Behind the LEDs of a tilting bedside lamp we need a cover for the leads, resistors and joints. It also takes the screws that hold the lamp head together.

Datum: the tilt axis, x along it, z along the beam, mm. The cover meets a plate at z = -2.7, a hexagon 38.5 across flats with corners on the x axis. Two M3 screws at x = ±15.3 come through the plate and reach 6.2 beyond it. LED leads and their resistors extend back to about z = -13, within 9 of the middle along x and along y.

Two 1.2 diameter wires come from below, on the -y side, and may be tugged as the lamp moves; a small tie round them, with a head 5 x 3.6, can bear on a wall. About 0.5 W of heat is released in the whole lamp head, and the room may be at 30 °C. The arms' inner faces are at x = ±23. Keep within 50 of the tilt axis. We build 20 a year.

Room for wiring, two threads and a path for air decide this part. It is a hollow hexagonal cone with 1.2 mm walls, printed in red PLA with its rim on the bed. The cone leans 30° from upright, so it prints without support.

A straight collar runs back to z = -11.5, and the cone ends in a 12 mm stub at z = -40.3. That stays inside the 50 mm limit, and the collar clears the arms by about 1 mm.

Two 7 mm bosses grow from the rim and merge with the corners. Their pilots are drilled 2.5 mm, and 6.2 mm of engagement is two screw diameters.

The wires enter the lowest facet by a 3 mm hole, too small for the tie's head, so a tug ends at the wall and not at a solder joint. Three 3 mm holes under the collar let air in, and a 5 mm hole in the stub lets it out. How much they cool must be measured.

CAD program (CadQuery, mm):

```python
"""Cap."""

import math

import cadquery as cq

M3_CLEAR = 3.4
M3_PILOT = 2.5
LONG_SCREW = 16
PILOT_PAST = 1.6  # the pilot's depth beyond a screw's tip
POST_D = 7
PLATE_T = 6  # the plate that the cap meets
HEX_AF = 38.5
HEX_R = 2
SHELL = 1.2
PLATE_Z = -2.7  # the plate's back, where the cap's rim meets it
SHADE_FLOOR = 3.8
CAP_Z, CONE_Z, STUB_Z, STUB_AF = -11.5, -34, -40.3, 12  # the cap: collar, cone and stub
SHADE_SCREWS = [(-15.3, 0), (15.3, 0)]
CAP_HOLE_Z, WIRE_HOLE = -22, 3
VENTS_X, VENT_Z, VENT_D, STUB_VENT = (-5, 0, 5), -7.5, 3, 5  # air comes in under the collar and leaves by the stub
PLATE_TOP = PLATE_Z + PLATE_T
SHADE_SEAT = PLATE_TOP + SHADE_FLOOR
CAP_GRIP = LONG_SCREW - (SHADE_SEAT - PLATE_Z)
CONE_SLOPE = (HEX_AF - STUB_AF) / 2 / (CAP_Z - CONE_Z)
INLET = cq.Plane((0, CONE_SLOPE * (CAP_Z - CAP_HOLE_Z) - HEX_AF / 2, CAP_HOLE_Z), (1, 0, 0), (0, 1, CONE_SLOPE))


def hexagon(across_flats, z, inset=0):
    """A section of the lamp head, with its corners on the tilt axis."""
    radius = (across_flats / 2 - inset) / math.cos(math.radians(30))
    section = cq.Sketch().regularPolygon(radius, 6, angle=90).vertices().fillet(max(HEX_R - inset, 1)).reset()
    return section.moved(cq.Location(cq.Vector(0, 0, z)))


def pilot(grip):
    """The hole for a screw that reaches so far in, with its lead-in."""
    return {"diameter": M3_PILOT, "cskDiameter": M3_CLEAR, "cskAngle": 90, "depth": grip + PILOT_PAST}


cap = (
    cq.Workplane("XY")
    .placeSketch(
        hexagon(HEX_AF, PLATE_Z),
        hexagon(HEX_AF, CAP_Z),
        hexagon(STUB_AF, CONE_Z),
        hexagon(STUB_AF, STUB_Z),
    )
    .loft(ruled=True)
)

# room for the wiring, less two screw bosses
bosses = (
    cq.Workplane("XY", origin=(0, 0, PLATE_Z))
    .pushPoints([(x * (1 + POST_D / 2 / abs(x)), y) for x, y in SHADE_SCREWS])
    .slot2D(2 * POST_D, POST_D)
    .extrude(CONE_Z)
)
room = (
    cq.Workplane("XY")
    .placeSketch(
        hexagon(HEX_AF, PLATE_Z, SHELL),
        hexagon(HEX_AF, CAP_Z + SHELL / 3, SHELL),
        hexagon(STUB_AF, CONE_Z + SHELL / 3, SHELL),
        hexagon(2 * STUB_AF / 3, STUB_Z + 2 * SHELL, SHELL),
    )
    .loft(ruled=True)
    .cut(bosses)
)
cap = cap.cut(room)

cap = (
    cap.copyWorkplane(cq.Workplane("XY", origin=(0, 0, PLATE_Z)))
    .pushPoints(SHADE_SCREWS)
    .cskHole(**pilot(CAP_GRIP))
)

inlet = cq.Workplane(INLET).circle(WIRE_HOLE / 2).extrude(1.5 * SHELL, both=True)
vents = (
    cq.Workplane("XZ", origin=(0, -HEX_AF / 2, 0))
    .pushPoints([(x, VENT_Z) for x in VENTS_X])
    .circle(VENT_D / 2)
    .extrude(1.5 * SHELL, both=True)
)
stub_vent = cq.Workplane("XY", origin=(0, 0, STUB_Z)).circle(STUB_VENT / 2).extrude(2 * SHELL)

result = cap.cut(inlet).cut(vents).cut(stub_vent)
```
